The rear window of a robot's base is closed by a steel plate that also carries the main connector. The joint between plate and casting must keep water out.

- Base: flat machined face with a 92 mm square window, corner radius 8.
- Plate: 118 mm square, corner radius 6, 4 mm thick, on the same centre.
- Plate screws, M4, from that centre: (±52.5, −52.5), (±52.5, 13), (±52.5, 52.5) and (0, ±52.5).
- The connector's four M4 screws end at (±51.5, −3) and (±51.5, −35), 0.1 mm proud of the plate's inner face.
- Gap left for the seal when tight: 0.4 mm.
- Coolant and short immersion (IP67), 0 to 45 °C.
- 400 a year.

The two faces are flat and stiff, with eight screws round them, so a thin solid sheet seals here. I cut it from 0.5 mm NBR, which stands coolant and oil. In the 0.4 mm gap it is squeezed by a fifth.

The outline follows the plate and the opening follows the window, which leaves a frame 13 mm wide. The plate screws run down its middle, with 4.25 mm of rubber on each side of their 4.5 mm holes.

The connector's screws need holes as well. Their ends stand 0.1 mm proud and would press into the rubber and lift the plate there. Those four holes are also 4.5 mm and keep 3.25 mm of rubber toward the window. All twelve holes are one size, and the piece is flat, so one cut makes it.

CAD program (CadQuery, mm):

```python
"""Rear gasket, flat on z = 0. The common centre of plate and window lies at x = 0, y = 85."""

import cadquery as cq

CLEAR = {3: 3.4, 4: 4.5, 5: 5.5, 6: 6.6, 8: 9, 10: 11}
GASKET_FREE = 0.5  # NBR sheet under the plates, free


def both_sides(points):
    return [(side * u, v) for u, v in points for side in ((1, -1) if u else (1,))]


REAR_PLATE, REAR_WINDOW = (118, 118, 85), (92, 92, 85)
SOCKET_Z = 66
REAR_BOLTS = both_sides([(52.5, 32.5), (52.5, 98), (52.5, 137.5), (0, 32.5), (0, 137.5)])
SOCKET_BOLTS = both_sides([(51.5, SOCKET_Z - 16), (51.5, SOCKET_Z + 16)])  # 103 x 32


def panel(width, height, radius, u=0, v=0):
    return (
        cq.Workplane("XY")
        .center(u, v)
        .rect(width, height)
        .extrude(GASKET_FREE)
        .edges("|Z")
        .fillet(radius)
    )


outline = panel(*REAR_PLATE[:2], 6, 0, REAR_PLATE[2])
opening = panel(*REAR_WINDOW[:2], 8, 0, REAR_WINDOW[2])
d = CLEAR[4]
holes = (
    cq.Workplane("XY")
    .pushPoints(REAR_BOLTS + SOCKET_BOLTS)
    .circle(d / 2)
    .extrude(GASKET_FREE)
)

result = outline.cut(opening).cut(holes)
```
